Motor and encoder wires pass through the middle of a robot's forearm drive, where a hollow shaft and a pulley spin at up to 2,120 rpm round them. Something must keep the wires off those spinning walls and leave them as wide a passage as possible. It is held in the forearm hub, which turns only ±180° with the wires: a Ø26 bore, 11 mm long, open at the hub's front face. Measured back from that face, the spinning bore is Ø29 and runs from 12 to 77 mm. Round its rear end the heads of the pulley's six screws spin too, out to 80 mm and 15 mm from the axis at the nearest. The wires are drawn through after assembly and twist slowly in service. One per robot, 1,000 a year.

A thin tube, fixed in the hub and standing free inside the spinning bore, separates the two. The 29 mm bore has to hold running clearance, wall and passage. I give the tube Ø25.5 outside and Ø22 inside, which makes 1.75 mm of air and 1.75 mm of metal.

It is held at one end only, so the seat must be firm: Ø26.07 over 10 mm, pressed into the Ø26 bore. A collar of Ø30, 2 mm thick, meets the hub's front face and sets the depth. Behind it the tube reaches back 82 mm, 5 mm past the end of the spinning bore and 2 mm past the screw heads, so the wires leave it clear of the pulley.

It is turned from 6061 aluminium tube and bored from both ends. The mouths are opened by 1 mm chamfers and the piece is tumbled, because a sharp edge would wear the wires as they twist.

The part in CadQuery (millimetres):

```python
"""J4 cable tube."""

import cadquery as cq

SLEEVE_D, SLEEVE_BORE, SLEEVE_L = 26, 22, 82  # J4 cable tube


def shank(d, start, end, first=0.0, last=0.0):
    """A length at one diameter, with a chamfer at either end; a negative chamfer opens a bore."""
    return [(d - 2 * first, start)] * bool(first) + [(d, start + abs(first)), (d, end - abs(last))] + [(d - 2 * last, end)] * bool(last)


def revolved(outside, inside):
    half = [(d / 2, z) for d, z in outside + inside[::-1]]
    return cq.Workplane("XZ").polyline(half).close().revolve(360, (0, 0, 0), (0, 1, 0))


SLEEVE_PROFILE = (shank(SLEEVE_D + 4, -2, 0) + shank(SLEEVE_D + 0.07, 0, 10) + shank(SLEEVE_D - 0.5, 11, SLEEVE_L), shank(SLEEVE_BORE, -2, SLEEVE_L, -1, -1))

tube = revolved(*SLEEVE_PROFILE)

result = tube
```
